In a regulating transformer, each yoke is a stack of loose steel sheets, 360 mm long, 70 mm high and 80 mm thick. A pair of these members squeezes it from front and rear, at the top and bottom of the core: 1200 a year, all alike.

Datum: middle of the yoke's side face; "out" is away from the yoke.

- The sheets may not be drilled.
- A cross beam lies over each end, level with the yoke's outer edge. It has M8 nuts 267 mm from the middle and 24 mm out, and presses with 2 kN toward the core. At the bottom the beams also carry the core, some 150 kg on four such ends, which makes it 2.4 kN.
- A motor bracket stands on the same edge, with M8 bolts at the middle and 40 mm to one side, 24 mm out.
- On the opposite edge hang a limit switch (two M4, 16 mm apart across the member, centred 221 mm along and 24 mm out) and a switch bracket (M5 at 254 and 270 mm, 24 mm out).
- Cable saddles, M4, are wanted along the face and the outer edge.
- Warm, dry air.

The yoke needs a stiff back, and its neighbours need ledges at both edges, so this is a channel: 4 mm S235, 580 mm long, 70 mm high to match the yoke, with 40 mm flanges. It is laser-cut, folded, tapped and zinc-plated.

The two cross bolts pass at ±195 mm, outside the yoke's ends at 180 mm, so no sheet is drilled. Their holes are 11 mm. The lower beam's 2.4 kN acts at 267 mm, 87 mm beyond the yoke: 209 N m on about 12,000 mm³, some 17 MPa. The beam lies across the whole flange, so the force goes down into the web and doesn't bend the flange at its bolt.

The beam bolts get 9 mm clearance holes. The motor bracket, the switches and the saddles screw into tapped holes, because nuts would be hard to reach. M8 threads at −40, 0 and 40 mm let the same piece take the motor bracket from the front or the rear.

The part in CadQuery (millimetres):

```python
"""Regulator clamp. As it lies behind the upper yoke: beams and motor on its upper flange, limit switch and switch bracket under the lower, tie saddles on web and flange."""

import math
import cadquery as cq

CHANNEL_T = 4
REG_STEPS = ((80, 40), (64, 62), (38, 80))  # width and stack of each packet of the core's limbs; the yoke is as thick as the last stack
REG_PITCH = 140
REG_YOKE_H = 70
REG_STACK = REG_STEPS[-1][1]
REG_CLAMP_W, REG_CROSS_BOLT_X, REG_CLAMP_BOLT_Y = 40, 195, 64
BEAM_W = 50
BEAM_X = 240
MOTOR_FOOT_XS = (-40, 0)
ROD_X = 267
LIMIT_X = 221
LIMIT_SCREWS = 16
LEVEL_X = BEAM_X + BEAM_W
LEVEL_FOOT_XS = (-36, -20)
FLANGE_TIES = {"clamp": (-100, -REG_CLAMP_BOLT_Y, 0), "front flange": (165, -REG_CLAMP_BOLT_Y, 90), "rear flange": (165, REG_CLAMP_BOLT_Y, 90)}  # x and y from the core's middle, and the cable's angle; the front clamp lies turned half round, so its x changes sign
CLEAR = {3: 3.4, 4: 4.5, 5: 5.5, 6: 6.6, 8: 9, 10: 11, 12: 13.5}


def channel(length, height, flange):
    """A channel along x with the back of its web on y = 0."""
    inside = (
        cq.Workplane("XY", origin=(0, CHANNEL_T, 0))
        .box(length, flange - CHANNEL_T, height - 2 * CHANNEL_T, centered=(True, False, True))
        .edges("|X and <Y")
        .fillet(CHANNEL_T)
    )
    return (
        cq.Workplane("XY")
        .box(length, flange, height, centered=(True, False, True))
        .edges("|X and <Y")
        .fillet(2 * CHANNEL_T)
        .cut(inside)
    )


y = REG_CLAMP_BOLT_Y - REG_STACK / 2
clamp = channel(2 * (BEAM_X + BEAM_W), REG_YOKE_H, REG_CLAMP_W)

# web
clamp = (
    clamp.copyWorkplane(cq.Workplane("XZ"))
    .rarray(2 * REG_CROSS_BOLT_X, 1, 2, 1)
    .circle(CLEAR[10] / 2)
    .cutBlind(-CHANNEL_T)
    .rarray(REG_PITCH, 1, 3, 1)
    .circle(4 / 2)
    .cutBlind(-CHANNEL_T)
)

# upper flange
clamp = (
    clamp.copyWorkplane(cq.Workplane("XY", origin=(0, y, 0)))
    .rarray(2 * ROD_X, 1, 2, 1)
    .circle(CLEAR[8] / 2)
    .cutBlind(REG_YOKE_H)
    .rarray(MOTOR_FOOT_XS[1] - MOTOR_FOOT_XS[0], 1, 3, 1)
    .circle(8 / 2)
    .cutBlind(REG_YOKE_H)
    .pushPoints([(x * math.copysign(1, side), 0) for x, side, _ in FLANGE_TIES.values()])
    .circle(4 / 2)
    .cutBlind(REG_YOKE_H)
)

# lower flange
clamp = (
    clamp.copyWorkplane(cq.Workplane("XY", origin=(0, y, 0)))
    .rarray(2 * LIMIT_X, LIMIT_SCREWS, 2, 2)
    .circle(4 / 2)
    .cutBlind(-REG_YOKE_H)
    .pushPoints([(LEVEL_X + x, 0) for x in LEVEL_FOOT_XS])
    .circle(5 / 2)
    .cutBlind(-REG_YOKE_H)
)

result = clamp
```
